- Connects a robot's squeegee bar to its lift arm and lets the bar swing 20 degrees each way in bends.
- Datum: the swing axis, and the top face of the bar, on which this part lies.
- Swing pin: 12 mm, on the axis, welded into this part; it turns in the lift arm. The lift arm's underside is 10 mm above the bar.
- Stop pin: 12 mm, fixed in the arm, 30 mm ahead of the axis. It must end the swing. If the bar's end catches, the torque is 160 N m.
- Bar: two M8 star knobs, 88 mm each side and 136 mm behind the axis. The bar must come off rearward without losing the knobs.
- Two support rollers on M8 screws, seated on outward faces 118 mm from the middle, 73 mm behind, 28 mm below the datum; height adjustable by 5 mm or more.
- Two M4 spring posts, 95 mm each side, 50 mm behind.
- Dirty water, disinfectant. 300 a year.

All the joints but the rollers lie in one plane, so the part is a flat plate with two ears bent down. Stainless 304, 4 mm thick, fits the 10 mm under the lift arm.

An arc-shaped slot, 12.6 mm wide, runs round the stop pin and ends the swing at 20 degrees, without further parts. There 160 N m makes 160 / 0.03 = 5.3 kN, which presses on 12 × 4 mm: 111 MPa. About 13 mm of steel remains between the slot's end and the plate's side edge.

The knobs' slots are open at the rear. Once the knobs are loose, the bar slides off with them in place.

The ears are 32 mm wide and reach 40 mm below the bar's top. Upright slots, 8.2 mm wide with 7 mm of travel, set the rollers' height. Beside the ears the plate ends 4 mm short of the bend, so only the ears are bent and their corners don't tear. The spring posts screw into tapped holes.

The model, in FreeCAD:

```python
"""Swing plate. The swing axis stands at x = 0, y = 262, and the bar's top face at z = 48; +y is the rear."""

import math
import FreeCAD as App
import Part
from FreeCAD import Vector

SIDES = (-1, 1)
CLEAR = {3: 3.4, 4: 4.5, 5: 5.5, 6: 6.6, 8: 9}  # ISO 273 clearance holes
SWING = 20
SWING_Y = 262
STOUT = 4
SQUEEGEE_Z1 = 48
KNOB_AT = (88, 398)
ROLLER_X = 118
ROLLER_Y = 335
ROLLER_SLOT = (-2, 5)
ROLLER_D, BLADE_FLEX = 34, 3  # the blades fold back until the rollers land
CARRIER_Z1 = 86
STOP_PIN_Y = SWING_Y - 30
STOP_PIN_D = 12
SPRING_ANCHORS = ((17, 288, CARRIER_Z1), (95, 312, SQUEEGEE_Z1 + STOUT))


def pairs(*points):
    """Each point on the right, then on the left."""
    return [(side * x, *rest) for x, *rest in points for side in SIDES]


def discs(d, points):
    return [Part.makeCylinder(d / 2, 100, Vector(x, y, 0)) for x, y in points]


def folded(x, low, high, t, width):
    """Sheet with both sides bent down, sized to its middle line, with an inside radius of one thickness."""
    skins = []
    for side in (1, -1):
        grow = side * t / 2
        skin = Part.makeBox(2 * (x + grow), width, high + grow - low, Vector(-x - grow, -width / 2, low))
        bends = [e for e in skin.Edges if abs(e.Length - width) < 1e-6 and e.CenterOfMass.z > low + 1]
        skins.append(skin.makeFillet(1.5 * t + grow, bends))
    return skins[0].cut(skins[1])


def slot(d, low, high):
    """Slot face along the y axis, between the centres of its round ends."""
    r = d / 2
    a, b, c, e = Vector(r, low, 0), Vector(r, high, 0), Vector(-r, high, 0), Vector(-r, low, 0)
    return Part.Face(Part.Wire([
        Part.LineSegment(a, b).toShape(),
        Part.Arc(b, Vector(0, high + r, 0), c).toShape(),
        Part.LineSegment(c, e).toShape(),
        Part.Arc(e, Vector(0, low - r, 0), a).toShape(),
    ]))


def arc_slot(radius, reach, d):
    """Slot face around the swing axis, reaching the same angle to both sides of -y."""
    def at(r, degrees, along=0):
        a = math.radians(degrees)
        return Vector(r * math.sin(a) + along * math.cos(a), SWING_Y - r * math.cos(a) + along * math.sin(a), 0)

    inner, outer = radius - d / 2, radius + d / 2
    return Part.Face(Part.Wire([
        Part.Arc(at(outer, -reach), at(outer, 0), at(outer, reach)).toShape(),
        Part.Arc(at(outer, reach), at(radius, reach, d / 2), at(inner, reach)).toShape(),
        Part.Arc(at(inner, reach), at(inner, 0), at(inner, -reach)).toShape(),
        Part.Arc(at(inner, -reach), at(radius, -reach, -d / 2), at(outer, -reach)).toShape(),
    ]))


x, z, (knob_x, knob_y) = ROLLER_X - STOUT / 2, SQUEEGEE_Z1 + STOUT / 2, KNOB_AT
edge = ROLLER_X - 12
half = [(26, STOP_PIN_Y - 15), (34, SWING_Y - 9), (edge, 298), (edge, ROLLER_Y - 16), (150, ROLLER_Y - 16), (150, ROLLER_Y + 16),
        (edge, ROLLER_Y + 16), (edge, knob_y + 14), (64, knob_y + 14), (35, 360)]
points = half + [(-px, py) for px, py in half[::-1]]
outline = Part.Face(Part.makePolygon([Vector(px, py, 0) for px, py in points + points[:1]]))
up = Vector(0, 0, 100)
plate = folded(x, 8, z, STOUT, 1000).common(outline.extrude(up))

cuts = discs(12.2, [(0, SWING_Y)]) + discs(4, pairs(SPRING_ANCHORS[1][:2]))
for side in SIDES:  # the bar slides off once the knobs are loose
    cuts.append(slot(CLEAR[8], knob_y, knob_y + 30).translated(Vector(side * knob_x, 0, 0)).extrude(up))
reach = SWING - math.degrees(0.25 / (SWING_Y - STOP_PIN_Y))
cuts.append(arc_slot(SWING_Y - STOP_PIN_Y, reach, STOP_PIN_D + 0.6).extrude(up))

# Upright roller slots, through both side walls
roller_slots = slot(8.2, *ROLLER_SLOT).extrude(Vector(0, 0, 2 * (ROLLER_X + STOUT)))
roller_slots.Placement = App.Placement(Vector(-ROLLER_X - STOUT, ROLLER_Y, ROLLER_D / 2 + BLADE_FLEX),
                                       App.Rotation(Vector(1, 1, 1), 120))
cuts.append(roller_slots)

result = plate.cut(cuts).removeSplitter()
Part.show(result)
```
